One pulley is to serve five shafts in a robot's wrist and forearm drives.
- Datum: the shaft's shoulder. Each shaft is 14 mm across and 20 mm long beyond it, with a 5 x 5 x 16 mm key and an M5 thread in its end.
- Belt: 5 mm pitch, round teeth, 9 mm wide, centred 14.5 mm from the shoulder. The drives are laid out for 24 teeth.
- The belt is slipped on over the shaft's free end after the pulley is mounted. A 2 mm washer and screw hold the pulley. On four of the shafts the washer is 42 mm across, goes on after the belt and guides it too; on the fifth it is 18 mm across and goes on first, and a flange on the mating pulley guides the belt on that side.
- Worst duty: 3,000 rpm, 3.8 N m peak, reversing.
- Closed housing. The belt runs dry: the gears' grease is sealed off from it.
- 1,500 a year.

Twenty-four teeth at 5 mm pitch give a pitch radius of 19.1 mm, so the peak pull is 3.8 / 0.0191 = 199 N. Aluminium is strong enough and adds little inertia to a reversing shaft. The pulley is turned from bar, its grooves milled and its keyway broached.

It has one flange only, 42 mm across, on the shoulder's side. The belt can then slide on from the free end, where on four of the shafts the wide washer closes the other side.

A hub 24 mm across sets the flange out, so that the teeth run from 8.5 to 21 mm. The belt's edges lie at 10 and 19 mm, clear of both ends.

The pulley is 21 mm long on a 20 mm shaft. The end screw therefore clamps the washer on the pulley, and not on the shaft.

The model, in FreeCAD:

```python
"""Belt pulley."""

import math
import FreeCAD as App
import Part
from FreeCAD import Vector

ROLL_MOTOR_SHAFT = 14
ROLL_MOTOR_KEY = 5


def polar(radius, angle):
    return radius * math.cos(math.radians(angle)), radius * math.sin(math.radians(angle))


def contour(corners):
    """The face inside corners (x, y, radius)."""
    spots, turns, edges = [Vector(x, y, 0) for x, y, _ in corners], [], []
    for k, (spot, (_, _, radius)) in enumerate(zip(spots, corners)):
        back = (spots[k - 1] - spot).normalize()
        ahead = (spots[(k + 1) % len(spots)] - spot).normalize()
        half = back.getAngle(ahead) / 2
        run = radius / math.tan(half)
        middle = spot + (back + ahead).normalize() * (radius / math.sin(half) - radius)
        turns.append((spot + back * run, middle, spot + ahead * run))
    for turn, following in zip(turns, turns[1:] + turns[:1]):
        edges.append(Part.Arc(*turn).toShape())
        edges.append(Part.LineSegment(turn[-1], following[0]).toShape())
    return Part.Face(Part.Wire(edges))


BELT_PITCH = 5
PULLEY_TEETH = 24


def pitch_radius(teeth):
    return teeth * BELT_PITCH / (2 * math.pi)


KEY_DEPTH = {3: (1.8, 1.4), 5: (3, 2.3), 6: (3.5, 2.8)}  # DIN 6885: in the shaft, in the hub


def chamfered(profile):
    """The corners of a profile of (r, z, chamfer), in the XZ plane."""
    spots, corners = [Vector(p[0], 0, p[1]) for p in profile], []
    for k, (spot, (_, _, *size)) in enumerate(zip(spots, profile)):
        neighbours = (spots[k - 1], spots[(k + 1) % len(spots)]) if size else ()
        corners += [spot + (other - spot).normalize() * size[0] for other in neighbours] or [spot]
    return corners


def hub_keyway(bore, width, low, high):
    return Part.makeBox(bore / 2 + KEY_DEPTH[width][1], width, high - low, Vector(0, -width / 2, low))


BELT_LAND, GROOVE_DEPTH, GROOVE_R, GROOVE_FLARE, GROOVE_TIP = 0.57, 2.2, 1.6, 10, 0.5  # HTD 5M: the groove opens to 4.4 over its rounded tips
PULLEY_HUB = 7
PULLEY_TEETH_AT = 8.5
PULLEY_LENGTH = 21
PULLEY_FLANGE = 42


def tip_radius(teeth):
    return round(pitch_radius(teeth) - BELT_LAND, 2)


def toothed(teeth):
    """The outline of a pulley. Each groove is a V, rounded at its bottom and its tips; the first lies on +x."""
    tip, slope = tip_radius(teeth), math.sin(math.radians(GROOVE_FLARE))
    apex = tip - GROOVE_DEPTH + GROOVE_R - GROOVE_R / slope
    mouth = GROOVE_FLARE - math.degrees(math.asin(apex * slope / tip))
    return [(*polar(r, k * 360 / teeth + angle), radius) for k in range(teeth) for r, angle, radius in ((tip, -mouth, GROOVE_TIP), (apex, 0, GROOVE_R), (tip, mouth, GROOVE_TIP))]


def belt_grooves(teeth, low, high):
    gaps = Part.makeCylinder(tip_radius(teeth) + 1, high - low, Vector(0, 0, low))
    core = contour(toothed(teeth)).extrude(Vector(0, 0, high - low))
    return gaps.cut(core.translated(Vector(0, 0, low)))


BELT_PULLEY = [(ROLL_MOTOR_SHAFT / 2, 0, 0.3), (12, 0, 1), (12, PULLEY_HUB), (PULLEY_FLANGE / 2, PULLEY_HUB), (PULLEY_FLANGE / 2, PULLEY_TEETH_AT), (tip_radius(PULLEY_TEETH), PULLEY_TEETH_AT),
               (tip_radius(PULLEY_TEETH), PULLEY_LENGTH), (ROLL_MOTOR_SHAFT / 2, PULLEY_LENGTH, 0.3)]

corners = chamfered(BELT_PULLEY)
profile = Part.Face(Part.makePolygon(corners + corners[:1]))
pulley = profile.revolve(Vector(0, 0, 0), Vector(0, 0, 1), 360)
pulley = pulley.cut(hub_keyway(ROLL_MOTOR_SHAFT, ROLL_MOTOR_KEY, 0, PULLEY_LENGTH))
pulley = pulley.cut(belt_grooves(PULLEY_TEETH, PULLEY_TEETH_AT, PULLEY_LENGTH))

result = pulley.removeSplitter()
Part.show(result)
```
